M8 bolts cross hollow tubes and nylon flanges on our survey boat, and would crush both. Design one spacer that takes the bolt's pull in every such joint.

In the tubes (25 mm square, 3 mm wall, aluminium) it enters through one wall, stands on the inside of the opposite wall and ends flush with the outside where it went in. The nylon flanges are 22 mm thick, and it must end flush on both faces. The holes will be opened to suit your part. The washers over it are 16 mm outside and must still cover the hole.

Bolt pull is up to 10 kN. The joints are outdoors and often wet. A boat takes 20, so we need 240 a year.

Both joints give the same length: 25 - 3 = 22 mm in the tube, 22 mm in the flange. One sleeve therefore serves everywhere.

The bore is 9 mm, the normal clearance for M8. Outside I choose 13 mm. With 0.2 mm of play the hole is 13.2 mm, and a 16 mm washer still overlaps it by 1.4 mm all round.

The ends have a 0.3 mm outer chamfer to find the hole, which leaves a bearing ring from 9 to 12.4 mm, or 57 mm². At 10 kN that is 175 MPa, below the 276 MPa yield of 6061-T6. Aluminium also suits the wet aluminium tubes better than steel would.

I turn it from bar and face both ends, because a sleeve that is short by a few tenths lets the bolt squeeze the nylon after all.

CAD program (CadQuery, mm):

```python
"""Joint sleeve."""

import cadquery as cq

M8_CLEAR = 9
TUBE = 25
TUBE_WALL = 3
JOINT_SLEEVE_D = 13

SLEEVE_H = TUBE - TUBE_WALL
SLEEVE_LEAD = 0.3
bore = M8_CLEAR
outside = JOINT_SLEEVE_D
length = SLEEVE_H

result = (
    cq.Workplane("XY")
    .circle(outside / 2)
    .extrude(length)
    .faces("<Z or >Z")
    .edges()
    .chamfer(SLEEVE_LEAD)
    .faces(">Z")
    .workplane(origin=(0, 0, length))
    .hole(bore)
)
```
